- Foot of a robot's camera neck: it holds the servo that turns the neck and the bearing that carries it.
- Datum: the deck's top, on the turning axis.
- Deck: three screws come up from below on an 88 mm circle, at 30°, 150° and 270°.
- Bearing: 60 × 78 × 10 mm, outer ring held here, top at z = 62.
- Turntable: 100 mm across, turning from z = 62.8 upward. Its hub, 59.6 mm across, reaches down through the bearing to the horn at z = 50.
- Servo: case 46.5 × 28.5 × 34 mm, output on the axis, horn's face at z = 50, tail toward 0°. Its M2.5 threads lie on both flanks, 28 mm from the axis, at z = 29.8. It goes in from below.
- A 2.5 mm lead reaches the servo from the side. Another lead wraps round the outside as the neck turns by ±180°.
- Load: about 2 kg, and 3.5 N m of tilting moment.
- Indoors, dry. Two a year.

A cup with a servo cradle inside would need several set-ups on a mill. Sintered in PA12 it is one piece, and at two a year that settles the process.

The outside is a plain cylinder 100 mm across with a 3.5 mm wall, so the moving lead finds no corner to catch on. The top thickens into the bearing's seat. A sintered bore is not true enough to press a thin bearing into, so I make it 78.4 mm and pot the ring in epoxy, 0.2 mm all round. A 3 mm ledge below sets its height.

The cradle grips the servo's tail between two 3.35 mm cheeks, and a block ties it to the wall against the turning torque. Sintering can leave the slot between the cheeks up to 0.3 mm tighter, and at 28.5 mm, the same as the case, the servo might not go in. So I make the slot 28.8 mm; the case screws then pull the cheeks in. Holes of 7 mm through the wall let a driver reach the case screws, and one also admits the lead. Three 8 mm bosses take tapping screws from the deck.

The model, in CadQuery:

```python
"""Neck base."""

import cadquery as cq

CLEAR = {2.5: 2.9}
POTTED = 0.4
LEAD = 0.5
SERVO_LENGTH, SERVO_WIDTH, SERVO_NOSE, SERVO_SPAN, SERVO_SCREW = 46.5, 28.5, 11.25, 40.4, 28
NECK_D, NECK_BASE, NECK_WALL = 100, 62, 3.5
NECK_BEARING = (60, 78, 10)

TAIL = SERVO_LENGTH - SERVO_NOSE
CRADLE = SERVO_WIDTH / 2 + NECK_WALL
SLOT = SERVO_WIDTH + 0.3  # sintering can leave it that much tighter
YAW_SERVO_Z = NECK_BASE - NECK_BEARING[2] - 2 - SERVO_SPAN / 2

outside, width = NECK_BEARING[1] + POTTED, NECK_BEARING[2]
seat = NECK_BASE - width
inside = NECK_D / 2 - 3.5

# The turned shell, with the bearing's seat at the top
part = (
    cq.Workplane("XZ")
    .polyline([
        (inside, 0),
        (NECK_D / 2, 0),
        (NECK_D / 2, NECK_BASE - 1),
        (NECK_D / 2 - 1, NECK_BASE),
        (outside / 2 + LEAD, NECK_BASE),
        (outside / 2, NECK_BASE - LEAD),
        (outside / 2, seat),
        (outside / 2 - 2.5, seat),
        (outside / 2 - 2.5, seat - 3),
        (inside, seat - 3),
    ])
    .close()
    .revolve(360, (0, 0, 0), (0, 1, 0))
)

# A channel round the servo's tail, with a screw from each side
cradle = (
    cq.Workplane("XY", origin=(0, 0, YAW_SERVO_Z))
    .polyline([
        (TAIL + 4, -CRADLE),
        (21, -CRADLE),
        (21, -SLOT / 2),
        (TAIL, -SLOT / 2),
        (TAIL, SLOT / 2),
        (21, SLOT / 2),
        (21, CRADLE),
        (TAIL + 4, CRADLE),
    ])
    .close()
    .extrude(14, both=True)
)
case_screws = cq.Workplane("XZ", origin=(SERVO_SCREW, 0, YAW_SERVO_Z))
cradle = cradle.cut(case_screws.circle(CLEAR[2.5] / 2).extrude(CRADLE, both=True))

bridge_start, bridge_end = TAIL + 3, NECK_D / 2 - 2
bridge = cq.Workplane("XY", origin=((bridge_start + bridge_end) / 2, 0, YAW_SERVO_Z)).box(
    bridge_end - bridge_start, 20, 28
)
part = part.union(cradle).union(bridge)

# Feet
neck_feet = cq.Workplane("XY").polarArray((NECK_D - 12) / 2, 30, 360, 3)
part = part.union(neck_feet.circle(8 / 2).extrude(14))
part = part.cut(neck_feet.circle(2.3 / 2).extrude(12, combine=False))

# for the driver and the bus lead
access = case_screws.workplane(offset=CRADLE).circle(7 / 2).extrude(30)
part = part.cut(access).cut(access.mirror("XZ"))

result = part
```
